The plate ties a lift's column to the two ball blocks that guide it. Datum is the column's axis and the plate's top edge. The column has a flat 18.5 mm in front of its axis, with M4 threads at ±10, 11 down, and 4 mm dowel holes at 11 left, 18 down and 11 right, 4 down. It ends 22 down; below hangs a nut flange 46 across. The blocks are 27 wide, centred 40 right, 17 and 52 down, their faces 24 in front of the axis. Each has four M3 threads, 3.5 deep, on 20 × 15. A sensor flag is screwed to the left edge, 19 left, with M2.5 screws 23 and 32 down. The top edge meets an 8 mm bumper, 40 right and 28 in front. Loading tips the column forward with 12 N m; a motor stall lifts it with 550 N. 300 a year.

Column and blocks have faces 5.5 mm apart in depth, and the column must stand upright on the guide. So the plate is milled from 6061-T6 with both seats and the dowel holes cut in one set-up.

It is an L, 6 mm thick: an arm 38 mm deep across to the column, and a leg 68 mm deep over both blocks. Loading and a stall twist the arm with 12,000 + 550 × 27 = 26,900 N mm: 3.3 × 26,900 / (38 × 6²) = 65 MPa in shear. A boss 5.5 mm thick fills the step to the column and runs on to within 1 mm of the blocks, stiffening the arm. The nut flange below reaches 23 mm forward and clears the plate's back by 1 mm. But the flange sits against the column's end and reaches 4.5 mm under the boss. A boss as long as the column's seat, 22 mm, would touch it with no gap, and one milled slightly low would foul it and keep the dowels out. So the boss ends 0.3 mm higher, 21.7 down.

The dowels press into blind holes 7 mm deep. Block screws sink 3 mm, which leaves an M3 × 6 just 3 mm in the blocks' short threads.

The part in FreeCAD (millimetres):

```python
"""Carriage plate; x from the column's axis, y from the plate's back on the ball blocks (24 in front of that axis), z from its top edge."""

import math

import FreeCAD as App
import Part
from FreeCAD import Vector

LEFT = Vector(-1, 0, 0)
BACK = Vector(0, 1, 0)
FRONT = Vector(0, -1, 0)
SIDES = (-1, 1)
PITCH = {1.6: 0.35, 2: 0.4, 2.5: 0.45, 3: 0.5, 4: 0.7, 5: 0.8, 6: 1}
CLEAR = {2: 2.2, 2.5: 2.9, 3: 3.4, 4: 4.5, 5: 5.5, 6: 6.6, 8: 9}
COUNTERBORE = {2.5: 5.3, 3: 6, 4: 8, 6: 11}
DOWEL_D = 4
DOWEL_HOLE_L = 7
DOWEL_TIGHT = DOWEL_D - 0.02
COLUMN_Y = 178
LEG_Y = (-11, 19.5)
RAIL_X = 40
BLOCK_H = 13
BLOCK_W = 27
BLOCK_HOLES = [(s * 10, t * 7.5) for s in SIDES for t in SIDES]
COLUMN_Z = 97
COLUMN_FLAT = 18.5
CARRIAGE_TOP, CARRIAGE_T, CARRIAGE_LEFT, CARRIAGE_ARM_H, CARRIAGE_H = 119, 6, -19, 38, 68
CARRIAGE_BOSS_X = (-16, 25.5)  # runs on to the ball blocks and stiffens the arm
CARRIAGE_BOSS_GAP = 0.3  # keeps the boss off the nut flange at the column's end
CARRIAGE_Y = COLUMN_Y + LEG_Y[0] - BLOCK_H  # its back, on the blocks
BLOCK_Z = (-17, -52)  # from the carriage plate's top
BLOCK_SCREWS, BLOCK_SINK = [(RAIL_X + x, z + dz) for z in BLOCK_Z for x, dz in BLOCK_HOLES], 3
COLUMN_SCREW_Z, COLUMN_SINK = -11, 4
COLUMN_SCREWS = [(s * 10, COLUMN_SCREW_Z) for s in SIDES]
COLUMN_DOWELS = [(s * 11, COLUMN_SCREW_Z + s * 7) for s in SIDES]  # keep the column upright on the plate
FLAG_Z = 78
FLAG_SCREW_Z = (9, 18)


def slab(x, y, z):
    """A box between limits."""
    return Part.makeBox(x[1] - x[0], y[1] - y[0], z[1] - z[0], Vector(x[0], y[0], z[0]))


def drilled(shape, points, way, diameter, depth):
    """Holes from places on a face that looks along way."""
    for point in points:
        shape = shape.cut(Part.makeCylinder(diameter / 2, depth, Vector(*point), way * -1))
    return shape


def tapped(shape, points, way, thread, depth):
    """Blind threads, with the core hole three pitches deeper."""
    shape = drilled(shape, points, way, thread, depth)
    return drilled(shape, points, way, thread - PITCH[thread], depth + 3 * PITCH[thread])


def reamed(shape, points, way, diameter, depth):
    """Blind, with the drilled hole going on under the reamer."""
    shape = drilled(shape, points, way, diameter, depth)
    return drilled(shape, points, way, round(diameter - 0.2, 1), depth + 0.5)


def counterbored(shape, points, way, thread, through, sink):
    shape = drilled(shape, points, way, CLEAR[thread], through)
    return drilled(shape, points, way, COUNTERBORE[thread], sink)


left, right, boss = RAIL_X - BLOCK_W / 2 - 0.5, RAIL_X + BLOCK_W / 2 + 0.5, COLUMN_Y - COLUMN_FLAT - CARRIAGE_Y

# The outline, with its inner corner rounded
r = 1.6
arc_start = Vector(left - r, 0, -CARRIAGE_ARM_H)
arc_end = Vector(left, 0, -CARRIAGE_ARM_H - r)
arc_middle = Vector(left - r + r * math.sqrt(0.5), 0, -CARRIAGE_ARM_H - r + r * math.sqrt(0.5))
sides = Part.makePolygon([
    arc_end,
    Vector(left, 0, -CARRIAGE_H),
    Vector(right, 0, -CARRIAGE_H),
    Vector(right, 0, 0),
    Vector(CARRIAGE_LEFT, 0, 0),
    Vector(CARRIAGE_LEFT, 0, -CARRIAGE_ARM_H),
    arc_start,
])
outline = Part.Wire(sides.Edges + [Part.Arc(arc_start, arc_middle, arc_end).toShape()])

plate = Part.Face(outline).extrude(FRONT * CARRIAGE_T)
plate = plate.fuse(slab(CARRIAGE_BOSS_X, (0, boss), (COLUMN_Z - CARRIAGE_TOP + CARRIAGE_BOSS_GAP, 0))).removeSplitter()
plate = counterbored(plate, [(x, -CARRIAGE_T, z) for x, z in BLOCK_SCREWS], FRONT, 3, CARRIAGE_T, BLOCK_SINK)
plate = counterbored(plate, [(x, -CARRIAGE_T, z) for x, z in COLUMN_SCREWS], FRONT, 4, CARRIAGE_T + boss, COLUMN_SINK)
plate = reamed(plate, [(x, boss, z) for x, z in COLUMN_DOWELS], BACK, DOWEL_TIGHT, DOWEL_HOLE_L)
plate = tapped(plate, [(CARRIAGE_LEFT, -CARRIAGE_T / 2, FLAG_Z + z - CARRIAGE_TOP) for z in FLAG_SCREW_Z], LEFT, 2.5, 5)

result = plate
Part.show(result)
```
